- Mounts a round force sensor on a robot's ISO 9409-1-50-4-M6 tool flange.
- Datum: the flange's face and centre; 0° is the flange's pin hole. Angles are seen from the arm.
- Flange: four M6 threads, 9 mm deep, on a 50 mm circle at 45°, a 6 mm pin hole, 6 mm deep, on the same circle, a recess Ø31.5 × 6 mm and a rim of Ø63.
- Sensor: Ø77, with a central spigot Ø20 × 2 mm. Four M3 screws on a 69 mm circle at 0°, 90°, 180° and 270° come up through it and reach 6 mm above its face. A radial slot for a 3 mm dowel, 4 mm deep, lies at 20° on that circle.
- The sensor's face must sit flat, with nothing standing proud under it but the dowel.
- A sanding pad below presses with 150 N, up to 37.5 mm off centre.
- Wood dust; 500 a year.

The flange's 50 mm bolt circle lies inside the sensor's 69 mm one, so one turned disc of 6061 has room for both. It is drilled and tapped, then painted black with its fits, its threads and both clamped faces masked, since paint under the sensor would keep it from sitting flat.

It is 9 mm thick. The M6 screws are countersunk on the sensor's side, so the sensor covers them and still sits flat. An M6 × 16 screw then reaches 7 mm into the flange.

A 4 mm spigot, 0.04 mm under Ø31.5, centres the disc in the flange recess. A Ø20 bore centres the sensor. Both are cut about the same axis, so the sensor runs true to the joint.

The 6 mm pin is pressed in here and slides into the flange. If its hole here were 6 mm like the flange's H7 hole, one pin couldn't be tight in the one and free in the other. So this hole is reamed to 5.98 mm, for a pin ground to h6. A 3 mm dowel enters the sensor's slot; since the slot is radial, it fixes the angle without fighting the bore. Outside Ø63 the disc is 7 mm thick and the M3 threads run right through. The load's moment is only 150 × 0.0375 = 5.6 N m.

The part in build123d (millimetres):

```python
"""Sensor adapter. The flange's face lies at z = -48, centred on the Z axis. The arm is toward +Z, the sensor toward -Z, and 0° is +X."""

import math
from dataclasses import dataclass
from build123d import *

LEAD_IN, EDGE = 0.5, 0.3
SLIP = 0.04
DOWEL_D = 3
DOWEL_IN = 4.5
FLANGE_FACE = -48
ISO_RIM = 63
ISO_RECESS = 31.5
ISO_PCD = 50
ISO_PIN = 6
PIN_PRESS = 0.02  # the tool pin's hole is this much under the pin, which is ground to h6
SENSOR_D = 77
SENSOR_FROM = -57
SENSOR_PCD = 69
SENSOR_PILOT = 20
SENSOR_DOWEL_ANGLE = 20
PITCH = {2: 0.4, 2.5: 0.45, 3: 0.5, 4: 0.7, 5: 0.8, 6: 1, 8: 1.25, 20: 1.5}
CLEARANCE = {2: 2.4, 2.5: 2.9, 3: 3.4, 4: 4.5, 5: 5.5, 6: 6.6, 8: 9, 10: 11}
COUNTERBORE = {2.5: 5, 3: 6, 4: 7.5, 5: 9, 6: 11, 8: 14, 10: 18}
SUNK_HEAD = 2.24  # ISO 10642, times the thread
DRILL_POINT = 140
FLIP = Rot(180, 0, 0)


@dataclass(frozen=True)
class Holes:
    """Equal holes. Each place is a mouth, with +Z out of the metal."""

    kind: str  # drill, tap, ream, or sink for a mouth alone
    places: tuple
    d: float
    depth: float
    through: bool = True
    counterbore: tuple = ()  # diameter, depth
    countersink: float = 0
    pitch: float = 0

    @property
    def drill_d(self):
        return {"tap": round(self.d - self.pitch, 2), "ream": round(self.d - 0.2, 1)}.get(self.kind, self.d)

    @property
    def drill_depth(self):
        """The full diameter of the drill reaches this deep."""
        return self.depth + {"tap": 2 * self.pitch, "ream": 0.6}.get(self.kind, 0) * (not self.through)

    def seats(self):
        """Where the heads of its screws bear."""
        return [place * Pos(0, 0, -self.counterbore[1] if self.counterbore else 0) for place in self.places]


def clear(places, m, depth, counterbore=0, countersunk=False):
    return Holes("drill", tuple(places), CLEARANCE[m], depth, counterbore=(COUNTERBORE[m], counterbore) if counterbore else (), countersink=round(SUNK_HEAD * m, 2) * countersunk)


def tapped(places, m, depth, through=False, pitch=0):
    """A blind thread runs two pitches past the depth that its screw takes."""
    pitch = pitch or PITCH[m]
    return Holes("tap", tuple(places), m, depth + 2 * pitch * (not through), through, pitch=pitch)


def reamed(places, d, depth, through=False):
    return Holes("ream", tuple(places), d, depth, through)


def spot(r, angle, z=0):
    return Vector(r * math.cos(math.radians(angle)), r * math.sin(math.radians(angle)), z)


def bolt_circle(count, pcd, z, start=0, way=1):
    """Places on a circle about Z, facing +Z or -Z."""
    return [Pos(spot(pcd / 2, start + 360 * k / count, z)) * (FLIP if way < 0 else Pos()) for k in range(count)]


def pin_place(pcd, angle, z, way):
    """One place on a circle about Z, with its X away from the axis."""
    return Rot(0, 0, angle) * bolt_circle(1, pcd, z, 0, way)[0]


def chamfered(points):
    """Radius and height of an outline whose points are diameter, height and perhaps a chamfer."""
    flat, out = [Vector(p[0] / 2, p[1]) for p in points], []
    for k, (point, here) in enumerate(zip(points, flat)):
        sides = (flat[k - 1], flat[(k + 1) % len(flat)])
        out += [here + (side - here).normalized() * point[2] for side in sides] if len(point) > 2 else [here]
    return [(p.X, p.Y) for p in out]


def half_section(points, frame=Pos()):
    """The sketch of a turned shape, to be revolved about the frame's Z."""
    return Face(Wire.make_polygon([(r, 0, z) for r, z in chamfered(points)])).moved(frame)


def hole_tool(h):
    """What one hole takes out of the metal, from a little above its mouth."""
    over = 2 if h.countersink or h.d >= 8 else 0.1
    if h.counterbore:
        side = [(h.counterbore[0], over), (h.counterbore[0], -h.counterbore[1]), (h.d, -h.counterbore[1])]
    elif h.countersink:
        side = [(h.countersink, over), (h.countersink, 0), (h.d, (h.d - h.countersink) / 2)]
    else:
        side = [(h.d, over)]
    point = h.drill_d / 2 / math.tan(math.radians(DRILL_POINT / 2))
    if h.through:
        side += [(h.d, -h.depth - 0.1), (0, -h.depth - 0.1)]
    elif h.kind == "sink":
        side += [(0, -h.countersink / 2)]
    elif h.kind == "drill":
        side += [(h.d, -h.depth), (0, -h.depth)]
    else:
        side += [(h.d, -h.depth), (h.drill_d, -h.depth), (h.drill_d, -h.drill_depth), (0, -h.drill_depth - point)]
    return Solid.revolve(half_section([(0, over), *side]), 360, Axis.Z)


def cut_holes(patterns):
    """Cuts each pattern of holes into the part that is being built."""
    for holes in patterns.values():
        with Locations(*holes.places):
            add(hole_tool(holes), mode=Mode.SUBTRACT)


def iso_places(z):
    return bolt_circle(4, ISO_PCD, z, 45, -1)


def sensor_places(z):
    return bolt_circle(4, SENSOR_PCD, z, 0, -1)


def sensor_dowel(z, way):
    """The bore centres the force sensor, and a dowel in the sensor's radial slot clocks it."""
    return [pin_place(SENSOR_PCD, SENSOR_DOWEL_ANGLE, z, way)]


def sensor_adapter_section():
    """Its spigot fits the flange's ISO 9409 recess. Its pin is pressed in here, and slides in the flange's H7 hole."""
    return [(SENSOR_PILOT, SENSOR_FROM, LEAD_IN), (SENSOR_D, SENSOR_FROM, LEAD_IN), (SENSOR_D, FLANGE_FACE - 2, 1), (ISO_RIM, FLANGE_FACE - 2), (ISO_RIM, FLANGE_FACE),
            (ISO_RECESS - SLIP, FLANGE_FACE), (ISO_RECESS - SLIP, FLANGE_FACE + 4, LEAD_IN), (SENSOR_PILOT, FLANGE_FACE + 4, EDGE)]


def sensor_adapter_holes():
    thick = FLANGE_FACE - SENSOR_FROM
    return {"tool screws": clear(iso_places(SENSOR_FROM), 6, thick, countersunk=True),
            "tool pin": reamed(bolt_circle(1, ISO_PCD, SENSOR_FROM, 0, -1), round(ISO_PIN - PIN_PRESS, 2), thick, through=True),
            "sensor screws": tapped(sensor_places(SENSOR_FROM), 3, thick - 2, through=True),
            "sensor dowel": reamed(sensor_dowel(SENSOR_FROM, -1), DOWEL_D, DOWEL_IN)}


section = sensor_adapter_section()
holes = sensor_adapter_holes()

with BuildPart() as piece:
    revolve(half_section(section), Axis.Z)
    cut_holes(holes or {})

result = piece.part
```
